- Frame of a glazed chamber lid, hinged behind, latched in front. 600 a year.
- Datum: centre of the sealing face; u right, v back, w up, mm.
- Glass: 240 across, top at w 13.7, under a 1 mm gasket; 180 must stay visible.
- Eight M4 screws hold a plate under the glass, seated at w 6.5: (±49, -126), (±110, -79), (±110, 82), (±68, 118).
- Hinge: 4 mm pins at v 144, w 11, through fixed lugs 2.7 thick at u ±101, ±108, ±115, ±122.
- Latch bolt: 18 wide, w 4.2 to 9.2, v -154 to -133, sliding back 5. Springs behind it push against v -127.5. Its 8 x 9 stem rises at v -141.
- Room: 131 to each side, 150 front and back; the front is an arc about v 57.
- Draining lifts the glass with 200 N. Solvent vapour, 65 °C.

Hinge knuckles, screw bosses and latch guide all grow out of one thin shell. That calls for a casting, and 600 a year is few for a die-casting tool, so I choose investment casting in A356, powder coated against vapour.

The shell is 15 mm deep with 3.5 mm walls, and has a 184 mm window. Beside the window each half is only 36 mm wide. The latch takes about half of the 200 N; 98 N x 152 mm over both sides (400 mm³) gives 37 MPa.

Four knuckles a side, 2.8 mm thick, stand between the lugs with 0.75 mm on each flank for casting scatter. Their holes are reamed in line.

The bolt runs in a channel 18.5 mm wide. The slot for its stem is 14 mm long, so its ends stop the 5 mm travel. Eight 9 mm bosses come down to w 6.5 and are tapped M4.

The part in CadQuery (millimetres):

```python
"""Lid frame."""

import math
import cadquery as cq

ARC_CENTRE = 57
LID_SIZE, LID_Z, LID_WALL, WINDOW_D = (128, -148, 136), (3, 18), 3.5, 184
HINGE_V = 144
HINGE_W = 11
PIN_D = 4
KNUCKLE_T = 2.8
KNUCKLE_PITCH = 7
KNUCKLES = [side * (125.5 - KNUCKLE_PITCH * k) for side in (-1, 1) for k in range(4)]
LID_SCREWS = [(side * u, v) for side in (-1, 1) for u, v in ((49, -126), (110, -79), (110, 82), (68, 118))]
RETAINER_T = 1
DIMPLE_H = 2.5
LID_BOSS_Z = LID_Z[0] + RETAINER_T + DIMPLE_H
KNOB_V = -141
LATCH_TRAVEL = 5
TENON = (8, 9)
BOLT_W, BOLT_V, BOLT_Z, CHANNEL_END = 18, (-154, -133), (4.2, 9.2), -127.5


def block(a, b):
    """A box between two corners."""
    return cq.Workplane("XY", origin=a).box(*(q - p for p, q in zip(a, b)), centered=False)


def pegs(points, z, d, length):
    """Upright cylinders that start at height z."""
    return cq.Workplane("XY", origin=(0, 0, z)).pushPoints(points).circle(d / 2).extrude(length)


def lid_outline(size, z, grow=0):
    """The outline of the lid or, with a negative grow, of its cavity: straight sides and back, and a round front."""
    half, front, rear = size[0] + grow, size[1] - grow, size[2] + grow
    corner = ARC_CENTRE - math.sqrt((ARC_CENTRE - front) ** 2 - half**2)
    return (
        cq.Workplane("XY", origin=(0, 0, z))
        .moveTo(-half, rear)
        .lineTo(-half, corner)
        .threePointArc((0, front), (half, corner))
        .lineTo(half, rear)
        .close()
    )


low, top = LID_Z
roof = top - LID_WALL

body = lid_outline(LID_SIZE, low).extrude(top - low).faces(">Z").edges().fillet(1.5)
cavity = lid_outline(LID_SIZE, low, -LID_WALL).extrude(roof - low).faces(">Z").edges().fillet(1)
window = (
    cq.Workplane("XZ")
    .polyline([(0, 0), (WINDOW_D / 2, 0), (WINDOW_D / 2, top - 1), (WINDOW_D / 2 + 1, top), (0, top)])
    .close()
    .revolve(360, (0, 0), (0, 1))
)
body = body.cut(cavity).cut(window)
body = body.union(pegs(LID_SCREWS, LID_BOSS_Z, 9, roof - LID_BOSS_Z))

body = body.union(
    block(
        (-BOLT_W / 2 - 3.5, LID_SIZE[1] + 2, low + RETAINER_T + 0.1),
        (BOLT_W / 2 + 3.5, CHANNEL_END + 3, roof),
    )
)
body = body.cut(
    block((-BOLT_W / 2 - 0.25, BOLT_V[0], 0), (BOLT_W / 2 + 0.25, CHANNEL_END, BOLT_Z[1] + 0.2))
)
knob_slot = (
    cq.Workplane("XY")
    .center(0, KNOB_V + LATCH_TRAVEL / 2)
    .rect(TENON[0] + 0.6, TENON[1] + LATCH_TRAVEL)
    .extrude(top)
    .edges("|Z")
    .fillet(1)
)
body = body.cut(knob_slot)

root = LID_SIZE[2] - 1 - HINGE_V
for u in KNUCKLES:
    knuckle = (
        cq.Workplane("YZ", origin=(u - KNUCKLE_T / 2, HINGE_V, HINGE_W))
        .moveTo(root, -5)
        .lineTo(0, -5)
        .threePointArc((5, 0), (0, 5))
        .lineTo(root, 5)
        .close()
        .extrude(KNUCKLE_T)
    )
    body = body.union(knuckle)

pin_hole = cq.Workplane("YZ", origin=(0, HINGE_V, HINGE_W)).circle(PIN_D / 2).extrude(130, both=True)
body = body.cut(pin_hole)
body = body.cut(pegs(LID_SCREWS, LID_BOSS_Z, 4, 6.5))  # M4
body = body.cut(pegs(LID_SCREWS, LID_BOSS_Z, 3.3, 8))

result = body
```
